Removable cover for the rear opening of a driverless truck, where the battery comes out. 200 a year.

- Datum: middle of the opening's lower edge; y across, z up. The opening is 372 mm wide and 121 mm high, open at the bottom, in 2 mm sheet, and the cover should lie flush in it.
- M4 threads behind it at (±172, 10) and (±108, 113). The upper two are in a rail that fills z = 106 to 127, y = ±170.
- A scanner body stands 2 mm behind the cover's back, over y = ±40, up to z = 43. Its status lamps, around (0, 19), must be seen from outside.
- A clear window, 1 mm thick, fits behind the cover and is held by M3 screws.
- An emergency stop, 22 mm barrel, 40 mm head, 30 mm across its nut's corners, has to be within reach here.
- Indoors; hand forces only.

It is a flat cover, so 2 mm DC01 is laser-cut and powder coated, with no bends. That matches the sheet around it, and the faces lie flush. At 370 × 120 mm it leaves a 1 mm seam at the sides and top.

Four 4.5 mm holes meet the given threads.

The lamps show through a 26 × 12 mm slot at z = 19. The window behind it is 1 mm thick in a 2 mm gap, so there is no room for nuts in front of the scanner. Its two M3 holes therefore sit at y = ±50, outside the scanner's ±40.

The stop button's 22.3 mm hole is in an upper corner, 158 mm from the middle at z = 89. There its barrel stays clear of the scanner, and the nut's corners reach z = 104, 2 mm under the rail. Corners are rounded to 3 mm.

The model, in CadQuery:

```python
"""Rear panel, drawn flat with its outer face at z = 0. x runs across the opening; y is the height above the floor, which is 97 more than the height above the opening's lower edge."""

import cadquery as cq

SKIN = 2
HEM_Z = 97
PANEL_Y, PANEL_TOP, BUTTON_HOLE = 185, 217, 22.3
WINDOW_HOLE = (26, 12)
WINDOW_PITCH = 100
PANEL_SCREWS = [(s * y, z) for s in (-1, 1) for y, z in ((172, 107), (108, 210))]
STOP_AT = (-158, 186)
WINDOW_AT = (0, 116)
SIGNS = (1, -1)
CLEAR = {3: 3.4, 4: 4.5, 5: 5.5, 6: 6.6, 8: 9, 10: 11}
WINDOW_SCREWS = [(WINDOW_AT[0] + s * WINDOW_PITCH / 2, WINDOW_AT[1]) for s in SIGNS]


def end_panel(*buttons):
    return (
        cq.Workplane("XY")
        .center(0, (HEM_Z + PANEL_TOP) / 2)
        .rect(2 * PANEL_Y, PANEL_TOP - HEM_Z)
        .extrude(SKIN)
        .edges("|Z")
        .fillet(3)
        .cut(cq.Workplane("XY").pushPoints(PANEL_SCREWS).circle(CLEAR[4] / 2).extrude(SKIN))
        # IEC 60947-5-1 size 22
        .cut(cq.Workplane("XY").pushPoints([STOP_AT, *buttons]).circle(BUTTON_HOLE / 2).extrude(SKIN))
        # shows the scanner's status lamps
        .cut(cq.Workplane("XY").center(*WINDOW_AT).slot2D(*WINDOW_HOLE).extrude(SKIN))
        .cut(cq.Workplane("XY").pushPoints(WINDOW_SCREWS).circle(CLEAR[3] / 2).extrude(SKIN))
    )


result = end_panel()
```
